A robot's jaw swings through 30° on a servo, and this part links the servo to the piece that holds the lower lip. On the jaw's axis lie a driven horn and a free idler, both 22 mm discs with M2 threads at 45° steps on a 16 mm circle and an 8 mm boss; their faces are 20.5 mm from the middle, and the idler can slide out by 0.4 mm. The lip's holder is 22 mm square with four M2 screws on a 16 mm circle, the first at 67.5° from the jaw's axis; it sits 27.5 mm out from the axis and 7 mm up, on a face that points 20° above level when the jaw is shut. The servo's case extends 17.8 mm in front of the axis and rises behind that face. It stalls at 2.5 N m. Ten a year, in view.

Horn and idler face outward on one axis, and the lip's holder needs a flat seat in front: that is a U. I cut it by laser from 1.52 mm 5052 and fold it twice, which needs no tooling, and anodise it black because it is seen.

- **Legs:** 41.4 mm apart inside, 0.4 mm more than the two discs. The frame slips on without force, and the idler slides out to meet its leg.
- **Open slots:** each leg's end is forked, so it passes over the 8 mm boss with the servo in place, and takes three M2 screws.
- **Strength:** the horn's leg carries the whole torque. At 22 mm wide it sees 2500 / (1.52 × 22² / 6) = 20 MPa, far below yield. The web is the weaker place, since the idler turns freely and leaves it to twist. If the lip is held fast at stall, 36 mm from the axis, it takes 2500 / 36 = 69 N. The idler bears half of that, 27 mm behind the web, so 2500 − 35 × 27 = 1555 N mm twist the web's end at the horn. That is 3 × 1555 / (23 × 1.52²) = 88 MPa in shear, and 5052-H32 yields at about 110: it holds, with a fifth in hand. At a slot, the strips above and below carry the twist as a pair of 100 N forces 15.5 mm apart, which bend them by only 100 × 1.6 / (7.5 × 1.52² / 6) = 55 MPa.
- **Web:** 23 mm high. With the jaw shut, its top edge passes 0.8 mm in front of the servo's case. Besides the holder's four screw holes it has two slots, an 8 mm hole and four 2 mm holes; these last are drilled after folding, as they lie near the bends.

The model, in CadQuery:

```python
"""Jaw frame. Origin on the web's back face, straight out from the jaw's axis, which runs along x at z = -25.98; z points out to the lip's holder, y up the web, and the horn is at +x."""

import math
import cadquery as cq

CLEAR = {2: 2.4, 2.5: 2.9, 3: 3.4, 4: 4.5}  # screw holes in prints and folded sheet
CLOSE = {2: 2.2, 2.5: 2.7}  # and in turned pieces and flat webs
THIN_SHEET = 1.52  # aluminium or mild steel, bent to an inside radius of one thickness
IDLER_FLOAT = 0.4  # a fork is so much wider than horn and idler; the idler slides out on its bearing to meet the leg
MX28 = dict(horn=22, face=20.5, circle=16, boss=8)
JAW_REACH = 27.5
JAW_FACE = (-6, 17)
CARRIER_V = 7
PATTERN_TURN = 22.5


def polar(radius, degrees):
    return radius * math.cos(math.radians(degrees)), radius * math.sin(math.radians(degrees))


def horn_holes(servo, angles):
    return [polar(servo["circle"] / 2, angle) for angle in angles]


DIAGONALS = (45, 135, 225, 315)
SKEWED = [angle + PATTERN_TURN for angle in DIAGONALS]
FORK = (0, 90, 180)
CARRIER_SCREWS = [(u, CARRIER_V + v) for u, v in horn_holes(MX28, SKEWED)]


def jaw_frame_sheet():
    t, (low, high), r, slot = THIN_SHEET, JAW_FACE, MX28["horn"] / 2, MX28["boss"] / 2 + 0.2
    axis, horn, idler = t - JAW_REACH, MX28["face"], MX28["face"] + IDLER_FLOAT

    # side view (y, z), with a radius where a corner is rounded
    corners = [(slot, axis - 3, 1.5), (r, axis - 3, 2), (r, axis + 6, 6), (high, -t - 3, 4), (high, t),
               (low, t), (low, -t - 3, 4), (-r, axis + 6, 6), (-r, axis - 3, 2), (-slot, axis - 3, 1.5)]
    frame = (
        cq.Workplane("YZ")
        .workplane(offset=-idler - t)
        .moveTo(-slot, axis)
        .threePointArc((0, axis + slot), (slot, axis))
        .polyline([corner[:2] for corner in corners], includeCurrent=True)
        .close()
        .extrude(idler + horn + 2 * t)
    )
    for y, z, *radius in corners:
        if radius:
            corner = cq.selectors.NearestToPointSelector(((horn - idler) / 2, y, z))
            frame = frame.edges("|X").edges(corner).fillet(radius[0])

    # the bends, outside and inside
    frame = frame.faces(">Z").edges("|Y").fillet(2 * t)
    inside = (
        cq.Workplane("XY")
        .box(idler + horn, 60, 40, centered=False)
        .translate((-idler, -30, -40))
        .faces(">Z")
        .edges("|Y")
        .fillet(t)
    )
    frame = frame.cut(inside)

    # horn and idler screws
    fork_screws = (
        cq.Workplane("YZ")
        .pushPoints([(u, axis + v) for u, v in horn_holes(MX28, FORK)])
        .circle(CLEAR[2] / 2)
        .extrude(30, both=True)
    )
    frame = frame.cut(fork_screws)

    # holes in the web
    web = cq.Workplane("XY")
    middle = (low + high) / 2
    frame = frame.cut(web.pushPoints([(s * 13.4, middle) for s in (-1, 1)]).slot2D(8, 3.2, 90).extrude(t))
    frame = frame.cut(web.pushPoints([(s * 16, v) for s in (-1, 1) for v in (low + 3.5, high - 3.5)]).circle(1).extrude(t))
    frame = frame.cut(web.center(0, CARRIER_V).circle(4).extrude(t))
    return frame.cut(web.pushPoints(CARRIER_SCREWS).circle(CLOSE[2] / 2).extrude(t))


result = jaw_frame_sheet()
```
